Float and airframe of a water rescue quadcopter, 500 a year. Datum: middle of the swimmer's opening, keel z = 0, nose toward -y; mm.

- Opening at least 400. Carries 190 N of swimmers plus the craft's 56 N.
- Four rotor guards, 362 across, z 29 to 85, at (±312.5, ±312.5). M4 screws from above at (±134, ±388) and (±388, ±134), z 59, taking 327 N a pair; one radial M4 each, z 59.8, 227 N. A 12.5 cable seal each, at (±131, -341) and (±341, 131), z 75.
- Three 146 hatch covers on radius 298 at 0°, 187°, 277°; six M3 on a 128 circle; 112 openings.
- Inside: battery trays at (298, 58) and (-303, 21), three M3 each; electronics under the front hatch, M3 at 52 x 68.
- Camera pod 96 x 66 at y -388, z 55; M3 at 78 x 46. Behind it the camera's yoke, M3 at x 6, z 35 and 75, and lead holes of 12 at x 7, z 55 and 7 at x -15, z 45.
- Deck: 50 loudspeakers (-79, -310), (-264, 76); M12 receiver (-70, -247); 22 button (275, -99); M8 vent (114, -246).
- Stern tow line, 16 thick, 500 N.
- Salt water, sun.

The hull has to be one large, closed, hollow body. At 500 a year, rotational moulding in HDPE makes that from a cheap two-part tool, and HDPE takes knocks and salt water. The powder must be a UV-stabilised grade, as plain HDPE turns brittle in the sun. The wall is an even 2.2 mm, and edges are rounded so that powder fills them.

The ring is 782 mm across with a 410 mm opening and an oval section of 186 x 136 mm. Four round seats of 184 mm radius give the guards 3 mm of room and leave necks 53 mm wide for cables. Ears 18 mm deep take the guards' screws.

The larger fittings need flat faces on a curved skin. So there are raised pads on deck and nose, and flat floors inside at z = 13.2 under trays and electronics. The covers lie in recesses 3 mm deep. Openings are routed and holes drilled afterwards.

With a section only 116 mm high, the hull would displace about 22 litres with the craft's other parts, which supports 160 N, 30 N less than the swimmers need. So a straight band 20 mm high, from z = 62 just above the ears, lifts the deck by as much and leaves guards, ears and floors where they are. Over the ring's 0.225 m² it adds 4.5 litres, or 44 N less 2 N for its own wall and foam, which makes 202 N.

The stern eye has a 23 mm hole for the line. The band runs through the eye too and makes it 38 mm deep.

Covers and deck fittings keep their shape and rise 20 mm with the deck. The harness's designer is asked for 20 mm more on the leads from the deck, and the foam core's designer for 1 litre more in the stern.

The model, in build123d:

```python
"""Hull."""

import math
from functools import cache
from build123d import *

CENTRED = (Align.CENTER, Align.CENTER)
ABOVE = (*CENTRED, Align.MIN)
ROTOR_OFFSET = 312.5
CORNERS = [(-1, -1), (1, -1), (1, 1), (-1, 1)]
MID = 58  # the hull's widest line
BAND_FOOT, BAND = 62, 20  # a straight band just above the ears, without which the hull would carry 30 N too little
LIFT = Pos(0, 0, BAND)  # the band lifts the deck and all that is on it
RING_R, RING_HALF, SIDE_R = 298, 93, 40
KEEL_HALF = 15  # flat band that it stands on
HULL_WALL = 2.2
SEAT_R, SEAT_EDGE = 184, 8
STERN_Y, STERN_R, STERN_EDGE = 372, 350, 15  # the scoop that carries the rope eye
DECK, PAD_TAPER, PAD_EDGE = 117, 20, 4  # the deck's pads before the band lifts them
BLEND, FLOOR_EDGE = 2, 4
SPEAKERS_AT, SPEAKER_PAD, SPEAKER_HOLE = [(-79, -310), (-264, 76)], 66, 50.4
RECEIVER_AT, RECEIVER_TURN, RECEIVER_PAD, RECEIVER_HOLE = (-70, -247), -13, 48, 12.3
BUTTON_AT, BUTTON_PAD, BUTTON_HOLE = (275, -99), 36, 22.4
VENT_FROM_HATCH, VENT_HOLE = (92, 26), 8.3  # distance and angle from the front hatch's middle
MARKS = [Pos(-323, 77, 0) * Rot(0, 0, 90), Pos(283, 94, 0)]
MARK_STEPS = [(52, 22, 1.2), (32, 10, 2.2)]  # length, width, depth
NOSE_Y, NOSE_Z, NOSE_W, NOSE_H = -388, 55, 122, 75
CAMERA_WAY, SERVO_WAY = (7, 0), (-15, -10)  # where the leads pass the nose
NOSE_HOLES = [(CAMERA_WAY, 12), (SERVO_WAY, 7)]  # each passes its lead's plug
EYE_R, EYE_TIP, EYE_T, EYE_HOLE_Y, EYE_HOLE_D = 80, 417, 18, 394, 23
EAR_BOLT, EAR_ROOTS, EAR_R, EAR_TOP, EAR_T = (134, 388), [(110, 366), (122, 355)], 8, 59, 18
PLUG_ANGLE, PLUG_HOLE = 282, 9  # the mould's vent hole, later the port for the leak test
FLOOR, FLOOR_SIZES = 11, [(102, 62), (102, 62), (72, 86)]  # flat floors under the bays
HATCH_ANGLES = [0, 187, 277]
COVER_D = 146
COVER_GAP = 0.6
HATCH_SCREW_R, HATCH_SCREWS = 64, 6
RECESS, RECESS_BEVEL = 3, 30
OPENING_D = 112
NUT_FLANGE = 0.8
RIVET_NUTS = {3: (5, 7.5, 10.5), 4: (6.8, 10, 13)}  # thread: hole, flange, length
SPOKE_ANGLE = 126
LUG_Z = EAR_TOP + NUT_FLANGE
RIM_SCREW_Z = LUG_Z
CABLE_Z = 75
SEAL_HOLE = 12.5
WIRED_SPOKES = [1, -1, -1, 1]  # to which side of its guard's outward direction each cable seal lies
POD_SCREW_PITCH = (78, 46)
LENS_X = 6
YOKE_SCREW_Y = 20
BATTERY_SHIFT = 58
TRAY_SCREWS = [(-37, -15), (-37, 15), (-9, 0)]
POST_PITCH = (52, 68)


def slope(degrees):
    return math.tan(math.radians(degrees))


def grid(pitch):
    return [(sx * pitch[0] / 2, sy * pitch[1] / 2) for sx, sy in CORNERS]


def shoulder_radius(run):
    """Radius of the arc that leads from the hull's side to its crown or keel over that run."""
    return (run**2 + MID**2 - SIDE_R**2) / (2 * (MID - SIDE_R))


CROWN_R = shoulder_radius(RING_HALF - SIDE_R)


def on_deck(radius, angle, depth=0):
    """A plane parallel to the deck, at that radius and angle from a hatch's middle and that depth under the skin."""
    spot = Vector(radius, 0, 0).rotate(Axis.Z, angle)
    out = spot - Vector(0, RING_R, 0)
    lean = (out.length - RING_R) / (CROWN_R - depth)
    normal = out.normalized() * lean + Vector(0, 0, math.sqrt(1 - lean**2))
    return Plane(spot + Vector(0, 0, 2 * MID - CROWN_R + (CROWN_R - depth) * normal.Z), z_dir=normal)


def on_seat(angle, z):
    """A place on a seat's wall, seen from its guard; z points at the rotor."""
    return Rot(0, 0, angle) * Pos(SEAT_R, 0, z) * Rot(0, -90, 0)


GUARDS = [Pos(sx * ROTOR_OFFSET, sy * ROTOR_OFFSET, 0) * Rot(0, 0, math.degrees(math.atan2(sy, sx))) for sx, sy in CORNERS]
SPOKES = [guard * Rot(0, 0, side * SPOKE_ANGLE) for guard, side in zip(GUARDS, WIRED_SPOKES)]
BAYS = [Rot(0, 0, angle + 90) * Pos(0, -RING_R, 0) for angle in HATCH_ANGLES]  # x along the ring, y toward its middle
TRAYS = [BAYS[0] * Pos(BATTERY_SHIFT, 0, 0), BAYS[1] * Rot(0, 0, 180) * Pos(BATTERY_SHIFT, 0, 0)]
STACK = BAYS[2]
NOSE = Location(Plane.XZ.offset(-NOSE_Y).shift_origin((0, NOSE_Y, NOSE_Z)))
SPEAKERS = [Pos(*at, DECK) * Rot(0, 0, turn) for at, turn in zip(SPEAKERS_AT, (-90, 0))]
RECEIVER = Pos(*RECEIVER_AT, DECK) * Rot(0, 0, RECEIVER_TURN)
BUTTON = Pos(*BUTTON_AT, DECK)
VENT = STACK * on_deck(*VENT_FROM_HATCH).location
TEST_PLUG = Rot(0, 0, PLUG_ANGLE) * Pos(RING_R + RING_HALF, 0, BAND_FOOT + BAND / 2) * Rot(0, 90, 0)  # in the middle of the band
LUG_BOLT = (GUARDS[2].inverse() * Pos(*EAR_BOLT, 0)).position
COVER_SCREWS = [on_deck(HATCH_SCREW_R, 90 + k * 360 / HATCH_SCREWS).location for k in range(HATCH_SCREWS)]
HATCH_NUTS = [LIFT * bay * place * Pos(0, 0, -RECESS) for bay in BAYS for place in COVER_SCREWS]
TRAY_NUTS = [tray * Pos(*at, FLOOR + HULL_WALL) for tray in TRAYS for at in TRAY_SCREWS]
STACK_NUTS = [STACK * Pos(*at, FLOOR + HULL_WALL) for at in grid(POST_PITCH)]
FRAME_NUTS = [NOSE * Pos(*at, 0) for at in grid(POD_SCREW_PITCH)]
YOKE_NUTS = [NOSE * Pos(LENS_X, side * YOKE_SCREW_Y, 0) for side in (1, -1)]
EAR_NUTS = [guard * Pos(LUG_BOLT.X, side * LUG_BOLT.Y, EAR_TOP) for guard in GUARDS for side in (1, -1)]
SEAT_NUTS = [guard * on_seat(180, RIM_SCREW_Z) for guard in GUARDS]
M3_NUTS = HATCH_NUTS + TRAY_NUTS + STACK_NUTS + FRAME_NUTS + YOKE_NUTS
M4_NUTS = EAR_NUTS + SEAT_NUTS
CABLE_SEALS = [spoke * on_seat(0, CABLE_Z) for spoke in SPOKES]
HULL_HOLES = [
    *[(place, RIVET_NUTS[3][0]) for place in M3_NUTS],
    *[(place, RIVET_NUTS[4][0]) for place in M4_NUTS],
    *[(place, SEAL_HOLE) for place in CABLE_SEALS],
    *[(NOSE * Pos(*at, 0), d) for at, d in NOSE_HOLES],
    (LIFT * RECEIVER, RECEIVER_HOLE), (LIFT * VENT, VENT_HOLE), (TEST_PLUG, PLUG_HOLE),
]
HULL_OPENINGS = [
    *[(bay.position, OPENING_D, on_deck(OPENING_D / 2, 90, RECESS + HULL_WALL).origin.Z - 1.5) for bay in BAYS],
    *[(place.position, SPEAKER_HOLE, DECK - HULL_WALL - 1.5) for place in SPEAKERS],
    (BUTTON.position, BUTTON_HOLE, DECK - HULL_WALL - 1.5),
]


def turned(*profile):
    """A solid of revolution about z from its half section (radius, z)."""
    with BuildPart() as body:
        with BuildSketch(Plane.XZ):
            with BuildLine():
                Polyline(*profile, close=True)
            make_face()
        revolve(axis=Axis.Z)
    return body.part


def tube(inner, outer, z0, z1):
    return turned((inner, z0), (outer, z0), (outer, z1), (inner, z1))


@cache
def ring(inset):
    """The plain ring, that much under its skin: an oval of tangent arcs, revolved."""
    bilge_r = shoulder_radius(RING_HALF - SIDE_R - KEEL_HALF)
    crown = Vector(RING_HALF - SIDE_R, CROWN_R - MID).normalized() * (SIDE_R - inset) + Vector(RING_HALF - SIDE_R, 0)
    chine = Vector(RING_HALF - SIDE_R - KEEL_HALF, MID - bilge_r).normalized() * (SIDE_R - inset) + Vector(RING_HALF - SIDE_R, 0)
    with BuildPart() as body:
        with BuildSketch(Plane.XZ.shift_origin((RING_R, 0, MID))):
            with BuildLine():
                Line((-KEEL_HALF, inset - MID), (KEEL_HALF, inset - MID))
                RadiusArc((-crown.X, crown.Y), crown, CROWN_R - inset)
                for s in (1, -1):
                    RadiusArc((s * crown.X, crown.Y), (s * chine.X, chine.Y), s * (SIDE_R - inset))
                    RadiusArc((s * chine.X, chine.Y), (s * KEEL_HALF, inset - MID), s * (bilge_r - inset))
            make_face()
        revolve(axis=Axis.Z)
    return body.part.rotate(Axis.Z, 80)


def hatch_ring(depth):
    """The same ring about a hatch's middle."""
    return Pos(0, RING_R, 0) * ring(depth)


@cache
def seated_ring(inset):
    """The ring with the four seats of the guards and the scoop at the stern."""
    with BuildPart() as body:
        add(ring(inset))
        with Locations(*[guard * Pos(0, 0, MID) for guard in GUARDS]):
            Cylinder(SEAT_R + inset, 4 * MID, mode=Mode.SUBTRACT)
        fillet([edge for face in body.faces().filter_by(GeomType.CYLINDER) for edge in face.edges()], SEAT_EDGE - inset)
        with Locations((0, STERN_Y + STERN_R, MID)):
            Cylinder(STERN_R + inset, 4 * MID, mode=Mode.SUBTRACT)
        fillet(body.edges(Select.NEW), STERN_EDGE - inset)
    return body.part


def pad(length, width, corner, inset, depth):
    """A tapered pad with its top on z = 0; round if it has no corner radius."""
    grow = depth * slope(PAD_TAPER) - inset * slope(45 - PAD_TAPER / 2)
    with BuildPart() as body:
        with BuildSketch(Plane.XY.offset(-inset - depth)):
            if corner:
                RectangleRounded(length + 2 * grow, width + 2 * grow, corner + grow)
            else:
                Circle(length / 2 + grow)
        extrude(amount=depth, taper=PAD_TAPER)
        fillet(body.faces().sort_by(Axis.Z)[-1].edges(), PAD_EDGE - inset)
    return body.part


def nose_pad(inset):
    with BuildPart() as body:
        with BuildSketch(Plane.XY.offset(-inset)):
            RectangleRounded(NOSE_W - 2 * inset, NOSE_H - 2 * inset, 10 - inset)
        extrude(amount=-45)
        fillet(body.faces().sort_by(Axis.Z)[-1].edges(), 4 - inset)
    return body.part


def rope_eye(inset):
    with BuildPart() as body:
        with Locations((0, EYE_TIP - EYE_R, MID)):
            Cylinder(EYE_R - inset, EYE_T - 2 * inset)
        with Locations((0, EYE_HOLE_Y, MID)):
            Cylinder(EYE_HOLE_D / 2 + inset, EYE_T, rotation=(0, 0, 90), mode=Mode.SUBTRACT)
        fillet(body.edges().filter_by(GeomType.CIRCLE), 4 - inset)
    return body.part


def ear(inset):
    with BuildPart() as body:
        with BuildSketch(Plane.XY.offset(EAR_TOP - inset)):
            Polygon(EAR_BOLT, *EAR_ROOTS, align=None)
            offset(amount=EAR_R - inset)
        extrude(amount=2 * inset - EAR_T)
        fillet(body.faces().sort_by(Axis.Z)[0].edges(), 5 - inset)
        fillet(body.faces().sort_by(Axis.Z)[-1].edges(), 3.6 - inset)
    return body.part


def hatch_recess(inset):
    """The bevelled recess in which a cover lies."""
    low, high = [], []
    for angle in range(0, 360, 10):
        spot = on_deck(COVER_D / 2 + COVER_GAP, angle, RECESS)
        out = Vector(1, 0, 0).rotate(Axis.Z, angle)
        out = (out - spot.z_dir * out.dot(spot.z_dir)).normalized()
        bevel = (spot.z_dir + out * slope(RECESS_BEVEL)).normalized()
        foot = spot.origin + (out - spot.z_dir * slope(RECESS_BEVEL)).normalized() * inset
        low.append(foot - bevel * 4)
        high.append(foot + bevel * 12)
    rims = [[Vector(p.X, p.Y, MID) for p in low], low, high, [Vector(p.X, p.Y, 3 * MID) for p in high]]
    with BuildPart() as body:
        add(Solid.make_loft([Wire(Edge.make_spline(rim, periodic=True, parameters=list(range(37)))) for rim in rims], ruled=True))
        add(hatch_ring(RECESS + inset), mode=Mode.SUBTRACT)
    return body.part


def mark(place, length, width, depth, inset):
    """One step of an oblong mark in the deck."""
    with BuildPart() as body:
        with BuildSketch(Plane.XY.offset(95)):
            with Locations(place):
                RectangleRounded(length + 2 * inset, width + 2 * inset, 4 + inset)
        extrude(amount=30)
        add(ring(depth + inset), mode=Mode.SUBTRACT)
        fillet(body.faces().filter_by(GeomType.TORUS).edges(), 0.6 + inset)
    return body.part


@cache
def hull_body(inset):
    """The hull as a full body, still without its band: at 0 the room in the mould, at one wall the room inside."""
    left_ear = ear(inset)
    ears = [left_ear, left_ear.mirror(Plane.YZ)]
    raised = [
        [NOSE * nose_pad(inset), rope_eye(inset), *[Rot(0, 0, 90 * k) * one for k in range(4) for one in ears]],
        [place * pad(SPEAKER_PAD, SPEAKER_PAD, 0, inset, 28) for place in SPEAKERS],
        [RECEIVER * pad(RECEIVER_PAD, RECEIVER_PAD, 6, inset, 28), BUTTON * pad(BUTTON_PAD, BUTTON_PAD, 0, inset, 10)],
    ]
    with BuildPart() as body:
        add(seated_ring(inset))
        with Locations(NOSE * Pos(0, 0, -inset)):
            Box(NOSE_W, NOSE_H, 20, align=ABOVE, mode=Mode.SUBTRACT)
        for group in raised:
            add(group)
            fillet(body.edges(Select.NEW), BLEND + inset)
        for place, size in zip([*TRAYS, STACK], FLOOR_SIZES):
            add(place * Pos(0, 0, FLOOR) * pad(*size, 10, -inset, 16), mode=Mode.SUBTRACT)
            fillet(body.edges(Select.NEW), FLOOR_EDGE - inset)
        for step in MARK_STEPS:
            add([mark(place, *step, inset) for place in MARKS], mode=Mode.SUBTRACT)
        recess = hatch_recess(inset)
        for bay in BAYS:
            add(bay * recess, mode=Mode.SUBTRACT)
    return body.part


with BuildPart() as plain:  # the hull without its band, parted where that goes in
    add(hull_body(0))
    add(hull_body(HULL_WALL), mode=Mode.SUBTRACT)
    add([Pos(at.X, at.Y, low) * tube(0, d / 2, 0, 40) for at, d, low in HULL_OPENINGS], mode=Mode.SUBTRACT)
    split(bisect_by=Plane.XY.offset(BAND_FOOT), keep=Keep.BOTH)
lower, upper = plain.solids().sort_by(Axis.Z)

with BuildPart() as hull:
    add(lower)
    extrude(hull.faces().filter_by(Plane.XY).group_by(Axis.Z)[-1], amount=BAND)  # the band carries the cut walls straight up
    add(LIFT * upper)
    add([place * tube(0, d / 2, -HULL_WALL - 1.5, 1.5) for place, d in HULL_HOLES], mode=Mode.SUBTRACT)

result = hull.part
```
